This blade turns in a fixed tube with a 10 mm bore and shears plastic strap, 20 mm wide and up to 1.5 mm thick, against the edge of a slot in the tube. With the wall's outer face as datum, the slot runs from 0.7 mm inside to 22 mm outside; it is 2 mm high and its cutting edge lies 0.6 mm below the bore's axis. A lever 4.2 mm thick with a 7 mm square hole, 21.7 to 25.9 mm inside the wall, turns the blade by 32.5 degrees with 9 Nm, and an M4 screw on the axis clamps it. Users replace the blade themselves; new tools take 20,000 a year.

A rod milled to a little less than half round is carried by the bore along its whole length. Its flat lies 1.05 mm above the axis at the root, which leaves 1.65 mm over the slot's edge for 1.5 mm strap.

The flat rises by 1.5 degrees toward the tip, so the cut starts at the root and spreads across the strap instead of meeting the full width at once. The tip cuts last, and after 32.5 degrees it has passed the slot's edge by 0.5 mm. The flat runs into the round with a 3 mm radius.

At the back a 7 mm square carries the 9 Nm with about 140 MPa. It is 0.3 mm shorter than the lever is thick, so the screw clamps the lever against the shoulder. The steel is 16MnCr5, turned and milled, then case hardened except at the tapped end, and ground on round and flat for a sharp edge.

The model, in OpenSCAD:

```openscad
// Blade, turning about Z: the wall's outer face lies at Z = 16, and the tip points outward, to +Z.

$fn = 96;

PLAY = 0.06;  // running fits, off the shaft; all are greased at assembly
SCREW_D = 4;  // M4
TAP_DEPTH = 7;
BLADE_GAP = [-5.4, -10.2];
HOUSING_END = 38;
BLADE_D = 10;
BLADE_END = HOUSING_END - 0.1;
BLADE_FLAT = 1.05;
BLADE_RAKE = 1.5;  // the edge rises toward the tip, so that the cut runs across the strap
BLADE_ROOT = 14;
BLADE_ROOT_R = 3;
BLADE_LEVER_T = 4.2;
SQUARE = 7;
SQUARE_D = 9;
BLADE_SHOULDER = (BLADE_GAP[0] + BLADE_GAP[1] + BLADE_LEVER_T) / 2;
BLADE_BACK = BLADE_SHOULDER - BLADE_LEVER_T + 0.3;
CHAMFER = 0.3;
eps = 0.01;

module rod(d, start, end) {
    translate([0, 0, start])
        cylinder(d = d, h = end - start);
}

module body() {
    d = BLADE_D - PLAY;
    hull() {
        rod(d, BLADE_SHOULDER, BLADE_END - CHAMFER);
        rod(d - 2 * CHAMFER, BLADE_SHOULDER, BLADE_END);
    }
}

module shank() {
    intersection() {
        hull() {
            rod(SQUARE_D, BLADE_BACK + CHAMFER, BLADE_SHOULDER + eps);
            rod(SQUARE_D - 2 * CHAMFER, BLADE_BACK, BLADE_SHOULDER);
        }
        translate([-SQUARE / 2, -SQUARE / 2, BLADE_BACK - 1])
            cube([SQUARE, SQUARE, BLADE_SHOULDER - BLADE_BACK + 2]);
    }
}

// The cutting edge: the flat meets the round at 77 degrees at the root and 70 at the tip
module flat() {
    translate([0, BLADE_FLAT, BLADE_ROOT])
        rotate([90, 0, 90])
            linear_extrude(height = 2 * BLADE_D, center = true)
                rotate(-BLADE_RAKE)
                    offset(r = BLADE_ROOT_R)
                        offset(delta = -BLADE_ROOT_R)
                            translate([-BLADE_D, 0])
                                square([BLADE_D, HOUSING_END]);
}

module blade() {
    difference() {
        union() {
            body();
            shank();
        }
        flat();
        rod(SCREW_D, BLADE_BACK - eps, BLADE_BACK + TAP_DEPTH + 1);
    }
}

blade();
```
